We need a swinging blade for a rotary slope mower, 1,600 a year for new machines, plus spares.

It hangs on a fixed 20 mm bush, 115 mm from the spindle's axis, in a gap 4.4 mm high. The spindle turns at 3,600 rpm, always the same way. The tip must reach at least 200 mm from the spindle's axis, but no part may lie further than 100 mm from the bush's centre, as the next cutter and the deck's side are close. On a stone the blade must fold back and may swing right round. At its own level, a 37 mm washer sits on the spindle's axis.

It meets grass, brambles, sand and stones. Users sharpen and change blades themselves.

Sand wears the edge and stones chip it, so I use 4 mm wear plate of 450 HB. It is hard as bought and needs no heat treatment. It is laser cut, and only the edges are ground.

The tip lies 88 mm from the pivot, which is 203 mm from the spindle. The corners reach 91.5 mm, so a blade that swings right round misses the washer by 5 mm.

The cutting part is 50 mm wide. Round the bush it narrows to 32 mm. The blade weighs about 117 g with its centre of mass 156 mm from the axis, so it pulls 0.117 x 0.156 x 377² = 2.6 kN. Beside the 20.3 mm hole that is 55 MPa.

Both long edges are ground at 25°. When one is blunt, the user turns the blade over and has a fresh one, though its bevel then faces down.

CAD program (FreeCAD, mm):

```python
"""Blade. The origin is the bush's centre, at the blade's underside; x points away from the spindle, z up."""

import math
import FreeCAD as App
import Part
from FreeCAD import Vector

SIDES = (-1, 1)  # the blade's two long edges, at -y and +y
CUT_R = 203
BLADE_T = 4
BLADE_W = 50
BLADE_PIVOT = 115
BLADE_BUSH_D = 20

BLADE_TIP, BLADE_EDGE, BEVEL = CUT_R - BLADE_PIVOT, 25, 25


def prism(points, direction):
    """The closed polygon through points, extruded along direction."""
    return Part.Face(Part.makePolygon(points + points[:1])).extrude(direction)


half, run = BLADE_W / 2, BLADE_T / math.tan(math.radians(BEVEL))

corners = [(-20, -half + 9), (BLADE_EDGE - 8, -half + 9), (BLADE_EDGE, -half), (BLADE_TIP, -half), (BLADE_TIP, half), (BLADE_EDGE, half),
           (BLADE_EDGE - 8, half - 9), (-20, half - 9)]
blade = prism([Vector(x, y, 0) for x, y in corners], Vector(0, 0, BLADE_T))

# the two upright edges at the bush end
end_edges = [e for e in blade.Edges
             if abs(e.CenterOfMass.x + 20) < 0.01 and abs(e.CenterOfMass.z - BLADE_T / 2) < 0.01]
blade = blade.makeFillet(12, end_edges)
blade = blade.cut(Part.makeCylinder(BLADE_BUSH_D / 2 + 0.15, BLADE_T + 2, Vector(0, 0, -1)))

for s in SIDES:  # both edges are ground
    x = BLADE_EDGE - 8
    bevel = prism([Vector(x, s * half, 0), Vector(x, s * half, BLADE_T), Vector(x, s * (half - run), BLADE_T)],
                  Vector(BLADE_TIP, 0, 0))
    blade = blade.cut(bevel)

result = blade
Part.show(result)
```
